A small steel cover closes a handle recess in the side of an outdoor cabinet. It hinges along its lower edge, and your part is the moving half of that hinge.

Two fixed knuckles on the wall have inner faces 184 mm apart. From each, a 6 mm stainless pin reaches 26 mm inward. The pin axis lies 7 mm off the wall. The cover's sheet, 3 mm thick, meets your part from above, almost over the axis, and is welded to it along its length. The cover is then powder coated.

The cover weighs about 1.7 kg and swings through 172° by hand. It must still turn freely after years of rain and road salt, with no lubrication. There are three per cabinet, 1,200 a year.

Stainless pins running in a rusting bore would seize, so the barrel is stainless 304 too. It is a sawn length of 12 x 3 mm tube, since a 2.8 mm wall is not a stock size. Its 6 mm bore is drilled out to 6.4 mm for 30 mm from each end, where the pins run; between them it may stay at 6 mm, though the program draws 6.4 mm throughout.

The 12 mm diameter leaves 1 mm between barrel and wall throughout the swing. The 2.8 mm wall is nearly as thick as the cover's sheet, so it takes the weld without burning through. That leaves a 6.4 mm bore, 0.4 mm over the pins, to allow for slight bending from the weld.

At 183 mm long it has 0.5 mm at each end between the knuckles, and about 25 mm of each pin lies inside it. The bore is masked during powder coating.

CAD program (build123d, mm):

```python
"""Cover barrel."""

from build123d import *

POCKET_W = 236
COVER_W = POCKET_W - 4
COVER_BARREL_D, COVER_KNUCKLE_L, COVER_PIN_D = 12, 24, 6
COVER_BARREL_L = COVER_W - 2 * COVER_KNUCKLE_L - 1
CUT = Mode.SUBTRACT
PLANES = {"X": (Plane.YZ, (1, 0, 0)), "Y": (Plane.XZ, (0, 1, 0)), "Z": (Plane.XY, (0, 0, 1))}


def circles(d, *centres):
    with BuildSketch() as shape:
        with Locations(*(centres or [(0, 0)])):
            Circle(d / 2)
    return shape.sketch


def prism(sketch, axis, start, end, mode=Mode.ADD):
    """Extrudes a sketch along an axis. Its u and v are y and z for "X", x and z for "Y", x and y for "Z"."""
    plane, way = PLANES[axis]
    extrude(Pos(Vector(way) * start) * (plane * sketch), end - start, dir=way, mode=mode)


outer = COVER_BARREL_D
bore = COVER_PIN_D + 0.4
start = -COVER_BARREL_L / 2
end = COVER_BARREL_L / 2

with BuildPart() as part:
    prism(circles(outer), "Z", start, end)
    prism(circles(bore), "Z", start, end, CUT)

result = part.part
```
